Eight short links like this guide the elbows of a toy spider's legs, so the maker needs 800,000 a year. The link swings about a fixed pin at one end and holds the elbow at the other.

- Fixed pin: 5.3 mm journal, 3.3 mm long between its shoulders.
- Elbow: 16.6 mm from the pin. The next link brings a stud there, 3.6 mm round with flats 2.6 mm apart. Its two lugs are 5.0 mm over the tips and 1.5 mm wide, with 3.3 mm below them. A child joins the two by hand, with a twist.
- In walking, this link never comes into line with the stud's lugs.
- Up to 31 N along the link when a leg jams.
- Dry and indoors.

With the lugs never in line with the link during walking, the keyhole's slot can lie along the link. The hole is 3.8 mm round with a 5.4 x 1.7 mm slot: lined up, the stud passes, and after a twist it is held.

Both eyes are 3 mm thick, which leaves 0.3 mm of play under the lugs and between the pin's shoulders. The plain eye is bored 5.5 mm, 0.2 mm over its journal. Between the eyes a web of 5.2 x 1.8 mm sits in the middle of the thickness, so the moulding is the same from both faces and cannot be fitted wrong side up.

In ABS, 31 N makes only 3.3 MPa in the web and 3.8 MPa beside the plain eye. The weak place is the 0.7 mm left beyond the slot's end, which must bridge the slot when the link is pulled. It is to be tested with a jammed leg and in a drop.

CAD program (FreeCAD, mm):

```python
"""Lower rocker. Two eyes: a plain one for the pivot pin, a keyhole for the rod's elbow stud."""

import FreeCAD as App
import Part
from FreeCAD import Vector

LEAD_IN = 0.3
LOWER_L = 16.6
LEG_T = 3
WEB_T = 1.8
KEYHOLE_D, NOTCH_L, NOTCH_W = 3.8, 5.4, 1.7
LOWER_W, LOWER_EYE_R, LOWER_END_R, LOWER_BORE = 5.2, 4.1, 3.4, 5.5


def flat_edges(part):
    """The edges of the top and the bottom face."""
    return [e for e in part.Edges if e.BoundBox.ZLength < 0.01]


def eye(x, radius):
    disc = Part.makeCylinder(radius, LEG_T, Vector(x, 0, -LEG_T / 2))
    return disc.makeFillet(LEAD_IN, flat_edges(disc))


def keyhole():
    r = NOTCH_W / 2
    c = NOTCH_L / 2 - r
    z = -LEG_T
    notch = Part.Wire([
        Part.LineSegment(Vector(-c, -r, z), Vector(c, -r, z)).toShape(),
        Part.Arc(Vector(c, -r, z), Vector(c + r, 0, z), Vector(c, r, z)).toShape(),
        Part.LineSegment(Vector(c, r, z), Vector(-c, r, z)).toShape(),
        Part.Arc(Vector(-c, r, z), Vector(-c - r, 0, z), Vector(-c, -r, z)).toShape(),
    ])
    slot = Part.Face(notch).extrude(Vector(0, 0, 2 * LEG_T))
    hole = Part.makeCylinder(KEYHOLE_D / 2, 2 * LEG_T, Vector(0, 0, z))
    return hole.fuse(slot).removeSplitter()


web = Part.makeBox(LOWER_L, LOWER_W, WEB_T, Vector(0, -LOWER_W / 2, -WEB_T / 2))
rocker = web.multiFuse([eye(0, LOWER_EYE_R), eye(LOWER_L, LOWER_END_R)]).removeSplitter()
rocker = rocker.cut(Part.makeCylinder(LOWER_BORE / 2, 2 * LEG_T, Vector(0, 0, -LEG_T)))
rocker = rocker.cut(keyhole().translated(Vector(LOWER_L, 0, 0)))

result = rocker
Part.show(result)
```
